Inside a hose drum there is a spiral spring in a closed case, and I need the case's front shell. Datum is its front face, on which a drum side is clamped; distances run backward. Its wall is also the middle of the winding barrel, so the outside diameter is 269 mm, as on the drum sides next to their flanges.

Three M5 studs at 120 mm radius, 120 degrees apart, pass through the front. Their 8 mm shoulders support it from inside. The case turns round a fixed 32 mm hub nose. The spring strip's front edge runs at 1.9 mm. The rear shell is 266.6 mm across and reaches from 22 to 36 mm; yours goes over it. The rear drum side begins at 40.3 mm with a rounded corner, and the hose mustn't find a gap there. The hose is wound in three layers at 16 mm pitch and may pull 200 N. Damp workshop air, 20,000 a year.

A shallow drawn cup in DC01, 0.91 mm thick, is enough. Three layers of hose, all at 200 N, press on the wall with about 3 x 200 / (142.5 x 16) = 0.26 MPa, which gives a hoop stress of about 40 MPa, against a yield point of at least 140 MPa. The stress is compressive, but the wall won't buckle: held by its floor and, 0.3 mm further in, by the rear shell, it stands about 0.92 x 210000 x (0.91 / 134)^2.5 / (44 / 134) = 2.2 MPa.

The cup is 44 mm deep, so its edge laps 3.7 mm over the rounded corner of the rear drum side, and the hose meets no open gap. Inside, 0.3 mm all round remains to the rear shell: close enough to centre it, loose enough to slide on by hand.

The floor leaves 1 mm to the moving spring strip. The inner corner radius is 4 mm, more than four times the sheet, which suits the draw. The centre hole of 35 mm clears the fixed hub nose, and three 5.5 mm holes pass the studs while their shoulders bear on the floor. The holes are pierced after drawing. Zinc plating protects the inside as well as the outside.

CAD program (OpenSCAD, mm):

```openscad
// Front cover.

$fn = 96;

M5_HOLE = 5.5;
BARREL_R = 134.5;
COVER_T = 0.91;
COVER_CORNER_R = 4;
COVER_DEPTH = 44;
COVER_HOLE = 35;
STUD_R = 120;
STUD_ANGLE = 60;

inner_r = BARREL_R - COVER_T;
outer_corner_r = COVER_CORNER_R + COVER_T;
eps = 0.1;

// Points of an arc about c, from angle a0 to a1
function arc(c, r, a0, a1, n = 24) =
    [for (i = [0:n]) let (a = a0 + (a1 - a0) * i / n) c + r * [cos(a), sin(a)]];

// The sheet's section, turned about Z
module piece() {
    corner = [BARREL_R - outer_corner_r, -outer_corner_r];

    rotate_extrude($fn = 360)
        polygon(concat(
            [[COVER_HOLE / 2, 0]],
            arc(corner, outer_corner_r, 90, 0),
            [[BARREL_R, -COVER_DEPTH], [inner_r, -COVER_DEPTH]],
            arc(corner, COVER_CORNER_R, 0, 90),
            [[COVER_HOLE / 2, -COVER_T]]
        ));
}

difference() {
    piece();

    // Stud holes
    for (i = [0:2])
        rotate([0, 0, STUD_ANGLE + i * 120])
            translate([STUD_R, 0, -COVER_T - eps])
                cylinder(d = M5_HOLE, h = COVER_T + 2 * eps);
}
```
